Please design the left half of a small climbing robot's gearbox. Ten a year, indoors, greased gears. Datum: axle centre on the parting plane; x right, y forward, z up, in mm.

- Axle bush at (y, z) = (0, 0): 4.5 outside, 3 long, 7.5 flange inside, its seat face at x −11.8.
- Gear shafts, 2 mm dowels: (−8.68, 10.34), end x −11; (−22.18, 10.34), end x −10. Their gear clusters end at x −6 and need 0.15 float.
- Worm post: 2.98 shank at (−16, −1.69), shoulder x −2.5, end x −10.
- Motor: axis z −1.69, front face y −41.5, nose 6.1 × 1.6, can 20.1 with 15.1 flats. A 7 × 10 × 1 sponge steadies the flat.
- Gears: 21.7 across on axle and front shaft, 19.1 on the rear.
- Tail plate below z −14.5, M3 at x −17.5, y −28.

The right half copies your outline and holds the motor's rear. Blocked, a shaft end carries under 60 N, the post 9 N forward and the tail screw about 33 N downward. The worm mesh must not depend on the parting joint.

The worm mesh sets the layout. Gear shafts, worm post and motor nose are all located in this half, so the nose seat is a complete 11 mm ring that reaches across the parting plane. Its 6.2 mm bore takes the 6.1 mm nose.

Ten a year won't carry a mould, so the half is sintered in PA12 with 1.5 mm walls. Sintering can't hold gear centres. The bush, shaft and post seats are therefore reamed from the open side in one jig, and the nose ring is drilled from the rear.

Bosses of 5.5 mm carry the shafts and stop at x −6.15, where their milled faces give the 0.15 mm float. The post's boss stands on a web from the low screw's boss, which backs it against the worm's thrust.

Three 2.3 mm pilot holes take 2.9 mm thread-forming screws from the other half. An ear carries the tail screw, and openings in the roof show the gears.

The model, in CadQuery:

```python
"""Left case."""

import math
import cadquery as cq


def polar(radius, angle, centre=(0, 0)):
    return centre[0] + radius * math.cos(math.radians(angle)), centre[1] + radius * math.sin(math.radians(angle))


MODULE = 0.5
WORM_WHEEL_TEETH = 36
PINION_TEETH, WHEEL_TEETH = 12, 42
CENTRES = MODULE * (PINION_TEETH + WHEEL_TEETH) / 2  # both spur stages
FRONT_SHAFT_ANGLE = 130
FRONT_SHAFT = polar(CENTRES, FRONT_SHAFT_ANGLE)
REAR_SHAFT = polar(CENTRES, 180, FRONT_SHAFT)
SHAFT_D = 2
FRONT_SHAFT_L, REAR_SHAFT_L = 26, 20
END_FLOAT = 0.15  # each side of the gear clusters and of the axle's stack, between milled faces
PINION_HALF = 6
LEAD_IN = 0.3
WORM_PITCH_D = 6
WORM_ANGLE = math.degrees(math.asin(MODULE / WORM_PITCH_D))  # under 5 degrees: with the motor's drag, it holds the robot with the power off
WORM_LEAD = math.pi * MODULE / math.cos(math.radians(WORM_ANGLE))
POST_Y = -16
POST_HALF = 2.5
POST_SEAT_D = 3
POST_SEAT_L = 8
WORM_WHEEL_R = WORM_WHEEL_TEETH * WORM_LEAD / math.pi / 2
MOTOR_D, MOTOR_FLATS = 20.1, 15.1
MOTOR_L = 25
MOTOR_NOSE_D = 6.1
MOTOR_Y = -41.5  # front face
MOTOR_Z = REAR_SHAFT[1] - WORM_WHEEL_R - WORM_PITCH_D / 2
CASE_HALF = 13
WALL = 1.5
CASE_TOP, CASE_BASE = 22.5, -14.5
CASE_FRONT, CASE_REAR = 13.5, -37.5
TOP_FRONT, FRONT_TOP = 2.5, 7.5  # ends of the slanted front
RAMP_X, RAMP_Y, RAMP_Z = -6, -24, 14  # the left rear corner slopes down
FRONT_WINDOW = (-6.5, 10.5), (-16.5, 5)  # x, y
REAR_WINDOW = (-1.5, 6.5), (-34.5, -16.5)
SLOT = (-11.5, -10.5), (-20, 1.5)
CASE_EDGE_R, BOSS_END_R = 0.6, 1
COLLAR_PLAY = 0.3  # nose seat and worm pin alone set the motor's axis
COLLAR_WALL, COLLAR_END = 1.5, -52
NOSE_SEAT_D, NOSE_RING_D = MOTOR_NOSE_D + 0.1, 11  # a whole ring on the left half
MOTOR_PAD_L, MOTOR_PAD_W, MOTOR_PAD_T, MOTOR_PAD_SQUEEZE, MOTOR_PAD_Y = 7, 10, 1, 0.3, -47  # the halves grip the can's flats through two pads
MOTOR_PAD_X = MOTOR_FLATS / 2 - MOTOR_PAD_SQUEEZE
RIB_HALF, RIB_FLAT, RIB_END = 5, 3, -44.5
WEB_X, WEB_HALF = -6.5, 2  # under the screw boss over the motor
SCREW_BOSS_D, LOW_BOSS_D = 6.6, 5.8
FRONT_SCREW, REAR_SCREW, LOW_SCREW = (6.3, 18.6), (-45.5, 13.6), (-16, -10.3)
FRONT_BOSS_END, REAR_BOSS_END = -11, -7.5
PILOT_D = 2.3
SHAFT_BOSS_D = 5.5
SHAFT_BOSS_X = PINION_HALF + END_FLOAT
FRONT_SHAFT_END = 15
SHAFT_SEAT_D = SHAFT_D + 0.02
SHAFT_SEATS = (FRONT_SHAFT, FRONT_SHAFT_END - FRONT_SHAFT_L), (REAR_SHAFT, -REAR_SHAFT_L / 2)  # each with its floor in the left half
POST = POST_Y, MOTOR_Z
AXLE_BOSS_D = 8
EAR_X, EAR_Y, EAR_R, EAR_T, EAR_FRONT = 17.5, -28, 4.3, 2, -20
TAIL_HOLE_D = 3.2
BUSH_OD = 4.5
BUSH_L = 3
BUSH_FLANGE_T = 0.75
BUSH_SEAT_D = BUSH_OD - 0.03
SPOT_FACE_D, SPOT_FACE = 8, 0.3  # under the bush's flange
BUSH_X = CASE_HALF - WALL + SPOT_FACE
BUSH_END = BUSH_X + BUSH_L - BUSH_FLANGE_T


def motor_can(y0, y1, grow):
    """The motor's outline with its two flats, from y0 forward to y1."""
    plane = cq.Workplane("XZ", origin=(0, y0, MOTOR_Z))
    flats = plane.rect(MOTOR_FLATS + 2 * grow, 2 * MOTOR_D).extrude(y0 - y1)
    return plane.circle(MOTOR_D / 2 + grow).extrude(y0 - y1).intersect(flats)


def rod(centre, d, x0, x1):
    """A cylinder across the case."""
    return cq.Workplane("YZ", origin=(x0, *centre)).circle(d / 2).extrude(x1 - x0)


def mouth(centre, d, x, way):
    """The lead-in of a crosswise bore that begins at x and runs that way."""
    return cq.Solid.makeCone(d / 2 + LEAD_IN, d / 2, LEAD_IN, cq.Vector(x, *centre), cq.Vector(way, 0, 0))


def screw_boss(centre, x0, x1):
    """Its free left end is rounded."""
    return rod(centre, SCREW_BOSS_D, x0, x1).faces("<X").edges().fillet(BOSS_END_R)


def block(x, y, z):
    return cq.Workplane("XY", origin=(x[0], y[0], z[0])).box(x[1] - x[0], y[1] - y[0], z[1] - z[0], centered=False)


def case_side(x0, x1, inset, ramp):
    rear = [(RAMP_Y, CASE_TOP), (CASE_REAR, RAMP_Z)] if ramp else [(CASE_REAR, CASE_TOP)]
    side = (
        cq.Workplane("YZ", origin=(x0, 0, 0))
        .polyline([(CASE_REAR, CASE_BASE), (CASE_FRONT, CASE_BASE), (CASE_FRONT, FRONT_TOP), (TOP_FRONT, CASE_TOP), *rear])
        .close()
    )
    if inset:
        side = side.offset2D(-inset, "intersection")
    return side.extrude(x1 - x0)


def ear_tangent(y, way):
    """Where the ear's edge from the case's side at y meets its round end."""
    reach = math.hypot(EAR_X - CASE_HALF, EAR_Y - y)
    angle = math.degrees(math.atan2(y - EAR_Y, EAR_X - CASE_HALF) + way * math.acos(EAR_R / reach))
    return polar(EAR_R, angle, (-EAR_X, EAR_Y))


inner = CASE_HALF - WALL

half = (
    case_side(-CASE_HALF, RAMP_X, 0, True)
    .union(case_side(RAMP_X, 0, 0, False))
    .faces("<X")
    .edges()
    .filter(lambda e: e.Center().z > FRONT_TOP and e.Center().y > CASE_REAR + 1)
    .fillet(CASE_EDGE_R)
)
collar = (
    motor_can(COLLAR_END, CASE_REAR, COLLAR_PLAY + COLLAR_WALL)
    .faces("<Y")
    .edges()
    .fillet(CASE_EDGE_R)
    .cut(block((0, CASE_HALF), (COLLAR_END - 1, CASE_REAR + 1), (CASE_BASE, CASE_TOP)))
)
half = half.union(collar)

# Rib from the roof down to the screw boss over the motor
rib = (
    cq.Workplane("YZ")
    .polyline([(CASE_REAR, MOTOR_Z), (CASE_REAR, CASE_TOP), (CASE_REAR - RIB_FLAT, CASE_TOP), (RIB_END, REAR_SCREW[1]), (RIB_END, MOTOR_Z)])
    .close()
    .extrude(-RIB_HALF)
)
half = (
    half.union(rib)
    .union(screw_boss(REAR_SCREW, REAR_BOSS_END, 0))
    .union(block((WEB_X, 0), (REAR_SCREW[0] - WEB_HALF, REAR_SCREW[0] + WEB_HALF), (MOTOR_Z, REAR_SCREW[1])))
)

# Mounting ear
ear = (
    cq.Workplane("XY", origin=(0, 0, CASE_BASE))
    .moveTo(0, EAR_FRONT)
    .lineTo(-CASE_HALF, EAR_FRONT)
    .lineTo(*ear_tangent(EAR_FRONT, 1))
    .threePointArc((-EAR_X - EAR_R, EAR_Y), ear_tangent(CASE_REAR, -1))
    .lineTo(-CASE_HALF, CASE_REAR)
    .lineTo(0, CASE_REAR)
    .close()
    .extrude(EAR_T)
)
half = half.union(ear)

# Gear room, motor seat and windows
half = (
    half.cut(case_side(-inner, RAMP_X + WALL, WALL, True))
    .cut(case_side(RAMP_X + WALL, inner, WALL, False))
    .cut(motor_can(MOTOR_Y - MOTOR_L, MOTOR_Y, COLLAR_PLAY))
    .cut(motor_can(MOTOR_Y + WALL, CASE_REAR + WALL + 1, COLLAR_PLAY))
    .cut(
        cq.Workplane("XY", origin=(0, MOTOR_PAD_Y, MOTOR_Z))
        .box(2 * (MOTOR_PAD_X + MOTOR_PAD_T), MOTOR_PAD_L + 2 * COLLAR_PLAY, MOTOR_PAD_W + 2 * COLLAR_PLAY)
    )
)
for x, y in FRONT_WINDOW, REAR_WINDOW, SLOT:
    half = half.cut(block(x, y, (FRONT_SCREW[1] - WALL, CASE_TOP)))

# Bosses for screws, gear shafts and bushes
half = half.union(screw_boss(FRONT_SCREW, FRONT_BOSS_END, 0)).union(rod(LOW_SCREW, LOW_BOSS_D, -inner, 0))
for centre in FRONT_SHAFT, REAR_SHAFT:
    half = half.union(rod(centre, SHAFT_BOSS_D, -inner, -SHAFT_BOSS_X))
half = (
    half.union(rod((0, 0), AXLE_BOSS_D, -BUSH_END, -CASE_HALF))
    .cut(rod((0, 0), BUSH_SEAT_D, -BUSH_END, 0))
    .cut(rod((0, 0), SPOT_FACE_D, -BUSH_X, 0))
    .cut(mouth((0, 0), BUSH_SEAT_D, -BUSH_X, -1))
    .cut(cq.Workplane("XY", origin=(-EAR_X, EAR_Y, CASE_BASE)).circle(TAIL_HOLE_D / 2).extrude(EAR_T))
)

# The nose ring reaches across the parting, so that both ends of the worm's axis are set in the half that holds the gear shafts.
nose = cq.Workplane("XZ", origin=(0, MOTOR_Y, MOTOR_Z))
half = (
    half.union(nose.circle(NOSE_RING_D / 2).extrude(-WALL))
    .cut(nose.circle(NOSE_SEAT_D / 2).extrude(-WALL))
    .cut(cq.Solid.makeCone(NOSE_SEAT_D / 2 + LEAD_IN, NOSE_SEAT_D / 2, LEAD_IN, cq.Vector(0, MOTOR_Y, MOTOR_Z), cq.Vector(0, 1, 0)))
)

# Boss for the worm post, on a web from the low screw's boss
half = (
    half.union(rod(POST, SHAFT_BOSS_D, -inner, -POST_HALF))
    .union(block((-inner, -POST_HALF), (POST_Y - SHAFT_BOSS_D / 2, POST_Y + SHAFT_BOSS_D / 2), (LOW_SCREW[1], MOTOR_Z)))
    .cut(rod(POST, POST_SEAT_D, -POST_HALF - POST_SEAT_L, 0))
    .cut(mouth(POST, POST_SEAT_D, -POST_HALF, -1))
)

for centre in FRONT_SCREW, REAR_SCREW, LOW_SCREW:
    half = half.cut(rod(centre, PILOT_D, -CASE_HALF, 0)).cut(mouth(centre, PILOT_D, 0, -1))
for centre, floor in SHAFT_SEATS:
    half = half.cut(rod(centre, SHAFT_SEAT_D, floor, 0)).cut(mouth(centre, SHAFT_SEAT_D, -SHAFT_BOSS_X, -1))

result = half
```
